The shaft of a game puppet's spear, 40,000 a year, is held at its rear end in a 3 mm plywood arm. There it drops sideways into a round eye of 4.6 mm, which opens forward through a gap of 3.4 mm; flat parts cover both faces of the arm. Measured from the eye's centre, the shaft passes through a 2.5 mm hole in a guard between 37 and 40 mm, and bottoms at 104 mm in the spear head's socket, 2.55 mm wide at its floor.

It takes a 10 N thrust and must not pull out forward. Across the spear's point, at 132.5 mm, up to 3.9 N can act in the arm's plane before the arm's clamp slips. It is seen and handled indoors.

The shaft must fill a 2.5 mm hole and survive that knock. At the guard's front face the moment is 3.9 x 92.5 = 361 N mm. In 2.4 mm wire that gives 361 / 1.36 = 266 MPa, which drawn C10C should stand. A 2 mm wire would see 460 MPa and probably stay bent.

The rear end is a 4.4 mm ball, loose by 0.2 mm in the eye and too big for the 3.4 mm gap. Two flats 3 mm apart bring it flush with the arm's faces, so the covers close over it.

At this volume the ball is cold headed from the wire. It takes up about 10 mm of wire, some four diameters, so I plan two blows. Turning it from 4.4 mm bar would cut away 70% of the steel. The flats are trimmed afterwards, and the front end gets a 0.3 mm chamfer to enter guard and socket. Brass plating keeps off rust and looks the part.

The part in CadQuery (millimetres):

```python
"""Spear shaft."""

import cadquery as cq

PLY = 3
SLIP = 0.2  # play of the ball (pommel) in the eye, for a cut that holds 0.1
LEAD_IN = 0.3  # chamfer on the front end
EYE_D = 4.6
SHAFT_D, SHAFT_L = 2.4, 104
POMMEL_D, POMMEL_T = EYE_D - SLIP, PLY

pommel = (
    cq.Workplane("YZ")
    .sphere(POMMEL_D / 2)
    .intersect(cq.Workplane("XY").box(2 * POMMEL_D, 2 * POMMEL_D, POMMEL_T))  # the two flats
)

shaft = (
    cq.Workplane("YZ")
    .circle(SHAFT_D / 2)
    .extrude(SHAFT_L)
    .faces(">X")
    .chamfer(LEAD_IN)
    .union(pommel)
)

result = shaft
```
